- Closes the rear of a spindle shaft. At assembly it winds down the clamp springs; in use it stops the drawbar when no tool is in.
- Datum: the shaft's rear end.
- Shaft: M22×1 female thread, 18 mm deep. Outside it has an M30×1.5 thread, over which bearings and nuts are fitted later.
- Drawbar head: 20.94 mm across. With the springs free it stands 6.5 mm inside the shaft, and it must end up 16 mm inside. The force rises by 215 N per mm on the way.
- Drawbar tail: 14 mm thick, slides 7.5 mm through this part.
- Target nut on the tail: comes as near as 5.5 mm behind the shaft's end.
- The shaft turns at up to 24,000 rpm.
- Make 1,500 a year.

Because the springs must be compressed 9.5 mm with no press, I let a threaded bush do it. It is turned from 42CrMo4 and reaches 16 mm into the shaft. About six turns of M22×1 are engaged before it meets the drawbar head, so the thread never starts under load. At the end it holds 9.5 × 215 = 2.0 kN on 13.5 mm of thread. Counting half that length as metal, the shear is 2,040 / (π × 20.8 × 6.75) = 4.6 MPa.

A collar 28 mm across seats on the shaft's end and fixes the depth, and a relief under it lets it seat flat. It is smaller than the bore of an M30×1.5 nut, 28.4 mm, so bearings and nuts still pass over it. At 4 mm thick it stays 1.5 mm clear of the target nut at full stroke. Two flats, 24 mm across, take the spanner. The thread is fitted with threadlocker, because with a tool in the drawbar head stands clear of the bush and the springs no longer load it.

The bore is 14.1 mm, which leaves the tail 0.05 mm a side.

CAD program (CadQuery, mm):

```python
"""Stop bush. Z runs rearward from its front end; the shaft's rear end, where the collar seats, is at Z = 16."""

import cadquery as cq

EDGE = 0.5
SHAFT_L = 382
STACK_Z = 165.5
STACK_L = 91.25
GUIDE_L = 4
MIDDLE_Z = STACK_Z + STACK_L
HEAD_Z = MIDDLE_Z + GUIDE_L + STACK_L
HEAD_L = 14
TAIL_D = 14
STOP_Z = HEAD_Z + HEAD_L

STOP_THREAD = (22, 1)
STOP_L, STOP_HEAD = SHAFT_L - STOP_Z, 4  # six turns are in before it meets the free springs
STOP_FLATS = (24, STOP_L, STOP_L + STOP_HEAD)
across, start, end = STOP_FLATS

# Head with two flats
head = (
    cq.Workplane("XY", origin=(0, 0, start))
    .circle(28 / 2)
    .extrude(end - start)
    .edges("%CIRCLE")
    .chamfer(EDGE)
    .intersect(
        cq.Workplane("XY", origin=(0, 0, start))
        .box(across, 2 * across, end - start, centered=(True, True, False))
    )
)

# Threaded body, with an undercut below the head
undercut = cq.Workplane("XY", origin=(0, 0, STOP_L - 2)).circle(20.4 / 2).extrude(2)
body = (
    cq.Workplane("XY")
    .circle(STOP_THREAD[0] / 2)
    .extrude(STOP_L - 2)
    .faces("<Z")
    .edges()
    .chamfer(EDGE)
    .union(undercut)
    .union(head)
)

# Bore, with both ends broken
result = (
    body.cut(cq.Workplane("XY").circle((TAIL_D + 0.1) / 2).extrude(STOP_L + STOP_HEAD))
    .edges(cq.selectors.RadiusNthSelector(0))
    .chamfer(EDGE)
)
```
